Please design the toothed bar that lifts two aspirating needles by 40 mm.

It meshes with a stainless pinion of module 0.5, 24 teeth, 20 degrees and 6 mm face width, at up to 9 N and 50 mm/s. The pinion's axis is 6 mm from the bar's pitch line.

The needle holder carries the bar on its rear face. There, M2.5 screws come through two holes, 3.1 mm behind the pitch line, and enter the bar by 5.5 mm. With the needles raised, the holes are 26.5 and 37 mm above the pinion's axis; the needles then go down 40 mm.

The lower end dips through a slot in the arm. Measured from the pitch line, the slot runs from 8 mm behind to 3 mm in front; measured from the holder's rear face, from 1.5 mm before to 7.5 mm behind. Open samples lie below, so it should run with hardly any grease. We build 150 instruments a year.

Brass runs well on stainless steel with little lubrication, and it cuts cleanly at this fine pitch. The rack is sawn from flat bar, its teeth are cut, and two M2.5 holes are tapped in a jig.

A stroke of 40 mm needs 25.5 pitches of 1.571 mm. I make 33, or 51.8 mm, which leaves about 5.5 mm beyond the mesh at the lower end and 6.3 mm at the upper.

The bar is 6 mm thick, as wide as the pinion, and takes the screws' 5.5 mm. From tooth tip to back it also measures 6 mm, so it passes the slot with at least 1.5 mm to spare. Between the threads and the tooth roots 1.2 mm of brass remains.

With 9 N at its tip, a tooth 1.19 mm thick at the root sees about 7 MPa. The tooth gaps are cut 0.05 mm wide of nominal for backlash.

The part in FreeCAD (millimetres):

```python
"""Rack. The pitch line is the z axis; the teeth point to +x.

z = 0 is the lower end, 5.5 mm below the pinion's axis with the needles raised; y = 0 lies on the holder's rear face.
"""

import math
import FreeCAD as App
import Part
from FreeCAD import Vector

MODULE = 0.5
PINION_Z = 208
BACKLASH = 0.05
RACK_GAPS, RACK_W, RACK_BACK, RACK_SCREWS = 33, 6, 5.5, (234.5, 245)


def tan(angle):
    return math.tan(math.radians(angle))


def outline(points):
    wire = Part.makePolygon([Vector(x, 0, z) for x, z in points + points[:1]])
    return Part.Face(wire)


RACK_L = RACK_GAPS * math.pi * MODULE
RACK_FOOT = PINION_Z - 3.5 * math.pi * MODULE

pitch, gap = math.pi * MODULE, lambda x: (math.pi * MODULE / 2 + BACKLASH) / 2 + x * tan(20)
tip, root = MODULE, -1.25 * MODULE

points = [(-RACK_BACK, 0), (tip, 0)]
for k in range(RACK_GAPS):
    z = (k + 0.5) * pitch
    points += [(tip, z - gap(tip)), (root, z - gap(root)), (root, z + gap(root)), (tip, z + gap(tip))]
points += [(tip, RACK_L), (-RACK_BACK, RACK_L)]

rack = outline(points).extrude(Vector(0, RACK_W, 0))
for z in RACK_SCREWS:
    rack = rack.cut(Part.makeCylinder(2.5 / 2, RACK_W, Vector(-3.1, 0, z - RACK_FOOT), Vector(0, 1, 0)))

result = rack
Part.show(result)
```
